Each wheel of a skid-steered robot turns on an axle in two 6005 ball bearings (25 × 47 × 12). They sit in one aluminium housing bore of 47 mm, and must stay apart so that they can resist the wheel's tilting.

This part keeps the outer rings apart.
- Gap between the facing ring faces: 30 mm.
- A shoulder and a circlip in the housing hold the outer rings and this spacer, 54 mm in all, with 0.1 mm to spare. A shoulder and a circlip on the axle hold the inner rings likewise.
- A separate sleeve, 30 mm across, keeps the inner rings apart and turns with the axle. Both gaps must be equal, or the bearings are strained or loose.
- The outer rings' faces can be touched from about 40.5 mm diameter outward.
- Thrust along the axle when the robot skids: up to 170 N.
- Sealed space, greased bearings, outdoor temperatures.
- 320 a year.

Length is what matters here. The spacer is ground to 30 mm together with the inner sleeve it works with, so that the two match. The figure itself may lie between 29.95 and 30 mm: a longer pair could keep the circlips out of their grooves, and a shorter one lets the bearings shift.

It is a plain ring of 6061-T6, turned and bored from tube and parted off. Aluminium grows with the aluminium housing, and strength is no issue: 170 N on 335 mm² is 0.5 MPa.

The outside is 46.8 mm, 0.2 mm less than the bore, so it slides in by hand and leaves the locating to the bearings. The 42 mm bore bears only on the outer rings and keeps 6 mm away from the turning sleeve all round. That leaves a 2.4 mm wall, stiff enough to be held for grinding.

The model, in CadQuery:

```python
"""Outer spacer."""

import cadquery as cq

BEARING_GAP = 30
BEARING_SPACERS = ((25.2, 30), (42, 46.8))


def make_sleeve(bore, d, start, end):
    """A plain sleeve along z, between the heights start and end."""
    return (
        cq.Workplane("XY", origin=(0, 0, start))
        .circle(d / 2)
        .circle(bore / 2)
        .extrude(end - start)
    )


result = make_sleeve(*BEARING_SPACERS[1], 0, BEARING_GAP)
```
